Our thrusters draw in weed and plastic bags, and people may reach for them from the bank. We want a guard across the inlet that stops both, and a 12 mm test finger in particular, while choking the flow as little as possible.

The nozzle carries three posts that end 11 mm ahead of its mouth. They lie 47 mm from the axis, to port, to starboard and at the bottom, each with a pilot hole for a 2.9 mm tapping screw. Between them, 3 mm bars that end level with the posts stand every 15° on the same circle; they close the gap between guard and nozzle, but for the way of the motor's 6 mm lead at the top. A fixed nose of 42 mm diameter passes through the guard's middle. The propeller works in the ring between 42 and 78 mm diameter. A skeg beside the nozzle limits the radius to 53 mm.

A bag sucked flat against the guard may load it with 50 N. It stays under water. 120 a year.

Everything the guard must do lies in one plane, so it is a flat disc, laser-cut from 1.5 mm stainless 316, then tumbled and passivated for life under water.

Two rings of slots, each 8.5 mm wide, keep out a 12 mm finger. Between them runs a 2 mm ring, and eight spokes of 2.5 mm tie the rings together. The slots leave about 3,350 mm² open, against π x (39² - 21²) = 3,390 mm² in the propeller's own ring, so the guard hardly narrows the inlet.

The middle hole is 44 mm, 1 mm clear of the nose all round. The rim reaches 51.5 mm radius: it covers the posts and stays inside the skeg. Three 3.2 mm holes match the posts. The flow presses a blocked guard onto posts and bars. If the posts bore its 50 N alone, the two at the sides would take 25 N each and the bottom one none, as the guard's middle lies on the line between the side posts.

The part in FreeCAD (millimetres):

```python
"""Weed guard."""

import math
import FreeCAD as App
import Part
from FreeCAD import Vector

HUB_R = 21
GUARD_ANGLES = (0, 180, 270)
GUARD_R = 47
GUARD_THICK = 1.5
GUARD_RINGS = [(25, 33.5), (35.5, 44)]


def polar(radius, angle):
    return radius * math.cos(math.radians(angle)), radius * math.sin(math.radians(angle))


guard = Part.makeCylinder(51.5, GUARD_THICK)
guard = guard.cut(Part.makeCylinder(HUB_R + 1, GUARD_THICK))

# Four bars across the centre leave eight spokes
bar = Part.makeBox(100, 2.5, GUARD_THICK, Vector(-50, -1.25, 0))
spokes = [bar.rotated(Vector(0, 0, 0), Vector(0, 0, 1), a) for a in (0, 45, 90, 135)]

for inner, outer in GUARD_RINGS:
    slots = Part.makeCylinder(outer, GUARD_THICK).cut(Part.makeCylinder(inner, GUARD_THICK))
    for spoke in spokes:
        slots = slots.cut(spoke)
    guard = guard.cut(slots.rotated(Vector(0, 0, 0), Vector(0, 0, 1), 22.5))

for a in GUARD_ANGLES:
    x, y = polar(GUARD_R, a)
    guard = guard.cut(Part.makeCylinder(1.6, GUARD_THICK, Vector(x, y, 0)))

result = guard
Part.show(result)
```
